- Needed: 6,000 a year, one per double-acting air cylinder.
- Seals the piston against pressure from either side, 0.4 to 0.8 MPa.
- Bore: hard-anodised aluminium, oval, 62 × 36 mm with 18 mm end radii. At pressure its flats bulge slightly.
- Groove in the piston: 3.6 mm wide, floor 2.9 mm below the bore all round. The piston's edge stands 0.3 mm off the bore.
- The groove is closed, so the part has to be stretched over the piston.
- Motion: 76.5 mm stroke at about 77 mm/s, with cylinder grease and dry shop air.

Two directions of pressure would normally need two lip seals and two grooves. One ring with a lip on each side does the job in 3.6 mm of piston length.

The ring is moulded to the oval of the groove's floor, so it sits evenly on flats and ends. A round ring would have to be forced into the shape. NBR stretches over the piston and suits greased air service. The mould parts between the lips.

The foot is 2.6 mm wide and the section narrows to 1.8 mm above it, which lets the lips flex. They spread to 3.5 mm, just inside the groove. Unfitted, they reach 3.45 mm from the floor against 2.9 mm available. That 0.55 mm of interference keeps contact at low pressure and where the flats bulge. Air from the loaded side enters beside the foot, under that side's lip, and presses it onto the bore.

The part in build123d (millimetres):

```python
"""Piston seal."""

from build123d import *

BORE_W = 62
BORE_H = 36
SEAL_GROOVE = (2, 3.6, 2.9)
SEAL = [(0, 1.3), (0.9, 1.3), (1.5, 0.9), (2.9, 1.75), (3.45, 1.1), (2.3, 0.2)]  # half its section, from the groove's floor: the air presses each lip on the bore


def outline(corners, plane=Plane.XY):
    """A face through corners (x, y) or (x, y, radius)."""
    points = [c[:2] for c in corners]
    area = sum(a[0] * b[1] - a[1] * b[0] for a, b in zip(points, points[1:] + points[:1]))
    with BuildSketch() as sketch:
        Polygon(*(points if area > 0 else points[::-1]), align=None)
        for x, y, *radius in corners:
            if any(radius):
                fillet(sketch.vertices().sort_by_distance((x, y, 0))[0], radius[0])
    return plane * sketch.sketch


def both_sides(half):
    """Corners (a, b, radius) and their mirror images in b."""
    return half + [(a, -b, *r) for a, b, *r in half[::-1]]


def oval(grow, z=0):
    """The bore's outline, grown all round."""
    with BuildSketch(Plane.XY.offset(z)) as sketch:
        SlotOverall(BORE_W + 2 * grow, BORE_H + 2 * grow)
    return sketch.sketch


section = outline(both_sides(SEAL))
depth = SEAL_GROOVE[2]

with BuildPart() as ring:
    sweep(Plane.XZ * Location((BORE_W / 2 - depth, 0)) * section, path=oval(-depth).wire())

result = ring.part
```
